This is the front frame of an outdoor lamp head that also holds a motion sensor; 200,000 are needed a year, and it must keep out rain and jets. Measured from the middle of the face, with y up and z backward, a housing of 97.2 x 79.2 mm with 17.6 mm corners closes it at z = 9. Four 2.2 mm thread-forming screws come from behind at (±39.8, ±30.8), in wells of the housing that silicone stoppers close, and the housing presses a sponge strip, 1.5 wide and 3 high, by 1 mm. The frame carries a clear window lit over 78 x 58.5 mm, cut away round the sensor, whose edge lies 2 mm outside the lit area all round, and a sensor dome at (0, 20.3) with a 22.3 mm neck, a 28 mm flange, cut flat 13.1 mm below its middle to clear a screw boss, and a 22 x 1.5 O-ring. A circuit board at z = 9.5 presses the dome forward, held by three more such screws at (±15.5, 30) and (0, 4.3).

Sun and rain call for ASA, and the volume for an injection mould with two plates, so everything opens along z. The face is 2.5 mm thick. The rim is 3.6 mm wide, which leaves a 1 mm lip on each side of a 1.6 mm gasket groove, 3 mm deep.

A bevel 3 mm wide leads into the light opening. Behind it, a fence 3 mm high stands 0.2 mm clear of the window and places it while the sealant cures.

The dome's hole is 22.5 mm. Its counterbore is 1.2 mm deep, so the 1.5 mm O-ring is squeezed 0.3 mm at most, less whatever the board gives. Seven 5.4 mm bosses take the screws; their pilots stop 2 mm short of the front, so no screw opens a path for water through the front. The four corner screws pass through the housing inside the gasket, so there the stoppers in their wells must keep the water out.

The part in CadQuery (millimetres):

```python
"""Centre bezel."""

import math
import cadquery as cq

DRAFT = 1
SEAT_DRAFT = 0.6  # of the screw pilots
PLAY = 0.2
CENTRE_W, CENTRE_H, CENTRE_R = 98, 80, 18
OPENING_W, OPENING_H, OPENING_R = 78, 58.5, 9
TONGUE_W, TONGUE_Y, TONGUE_ANGLE, TONGUE_R = 25.5, -0.7, 19, 6
FACE_T = 2.5
SEAM = 9
EDGE_R = 3
BEVEL_W, BEVEL_DEPTH = 3, 2
LIP, GROOVE_W, GROOVE_DEPTH = 1, 1.6, 3  # gasket groove
LAP = 2
RIB_H = 3
SCREW_INSET, BOSS_D, PILOT_D, PILOT_Z = 5.5, 5.4, 1.75, 2  # 2.2 thread-forming screws
DOME_Y = 20.3
DOME_R = 11.25
DOME_SUNK = 1.5
DOME_NECK_R = math.sqrt(DOME_R**2 - DOME_SUNK**2)
DOME_SEAL_D = 26.2
DOME_SEAL_DEPTH = 1.2
CONTROL_Z = 9.5
CONTROL_SCREWS = [(-15.5, 30), (15.5, 30), (0, DOME_Y - (DOME_SEAL_D + BOSS_D) / 2 - PLAY)]  # round the dome, which the board presses on its O-ring


def level(z):
    return cq.Workplane("XY", origin=(0, 0, z))


def tan(angle):
    return math.tan(math.radians(angle))


def centre_outline(inset=0):
    return (
        cq.Sketch()
        .rect(CENTRE_W - 2 * inset, CENTRE_H - 2 * inset)
        .vertices()
        .fillet(CENTRE_R - inset)
    )


def centre_opening():
    x, y = OPENING_W / 2, OPENING_H / 2
    top = TONGUE_W / 2 + (y - TONGUE_Y) * tan(TONGUE_ANGLE)
    points = [
        (-x, -y),
        (x, -y),
        (x, y),
        (top, y),
        (TONGUE_W / 2, TONGUE_Y),
        (-TONGUE_W / 2, TONGUE_Y),
        (-top, y),
        (-x, y),
    ]
    wire = cq.Wire.makePolygon([cq.Vector(px, py, 0) for px, py in points], close=True)
    wire = wire.fillet2D(OPENING_R, [v for v in wire.Vertices() if abs(v.X) > x - 0.01])
    return wire.fillet2D(TONGUE_R, [v for v in wire.Vertices() if abs(v.X) < top + 0.01])


def window(opening, z, by=0):
    """The opening at a level, offset outward."""
    sketch = level(z).add(opening.moved(cq.Location(cq.Vector(0, 0, z)))).toPending()
    return sketch.offset2D(by) if by else sketch


def corner_screws():
    reach = (CENTRE_R - SCREW_INSET) / math.sqrt(2)
    x = CENTRE_W / 2 - CENTRE_R + reach
    y = CENTRE_H / 2 - CENTRE_R + reach
    return [(x, y), (-x, y), (-x, -y), (x, -y)]


def add_bosses(body, screws, top):
    height = top - FACE_T
    bosses = (
        level(FACE_T)
        .pushPoints(screws)
        .circle(BOSS_D / 2)
        .extrude(height, taper=math.degrees(math.atan2(PLAY / 2, height)))
    )
    pilots = (
        level(top)
        .pushPoints(screws)
        .circle(PILOT_D / 2)
        .extrude(PILOT_Z - top, taper=SEAT_DRAFT)
    )
    return body.union(bosses).cut(pilots)


def bezel(opening):
    body = (
        level(SEAM)
        .placeSketch(centre_outline())
        .extrude(-SEAM, taper=2 * DRAFT)
        .faces("<Z")
        .edges()
        .fillet(EDGE_R)
    )
    pocket = (
        level(SEAM)
        .placeSketch(centre_outline(2 * LIP + GROOVE_W))
        .extrude(FACE_T - SEAM, taper=DRAFT)
    )
    body = body.cut(pocket)

    # fence round the window
    fence = window(opening, FACE_T, LAP + PLAY + LIP).extrude(RIB_H)
    fence = fence.cut(window(opening, FACE_T, LAP + PLAY).extrude(RIB_H))
    body = body.union(fence)

    body = add_bosses(body, corner_screws(), SEAM)

    groove = level(SEAM).placeSketch(centre_outline(LIP)).extrude(-GROOVE_DEPTH)
    groove = groove.cut(
        level(SEAM).placeSketch(centre_outline(LIP + GROOVE_W)).extrude(-GROOVE_DEPTH)
    )
    body = body.cut(groove)

    body = body.cut(window(opening, 0).extrude(FACE_T))
    bevel = window(opening, 0, BEVEL_W).extrude(
        BEVEL_DEPTH, taper=math.degrees(math.atan2(BEVEL_W, BEVEL_DEPTH))
    )
    return body.cut(bevel)


part = (
    bezel(centre_opening())
    .copyWorkplane(level(FACE_T))
    .pushPoints([(0, DOME_Y)])
    .cboreHole(2 * DOME_NECK_R + PLAY, DOME_SEAL_D, DOME_SEAL_DEPTH)
)

result = add_bosses(part, CONTROL_SCREWS, CONTROL_Z)
```
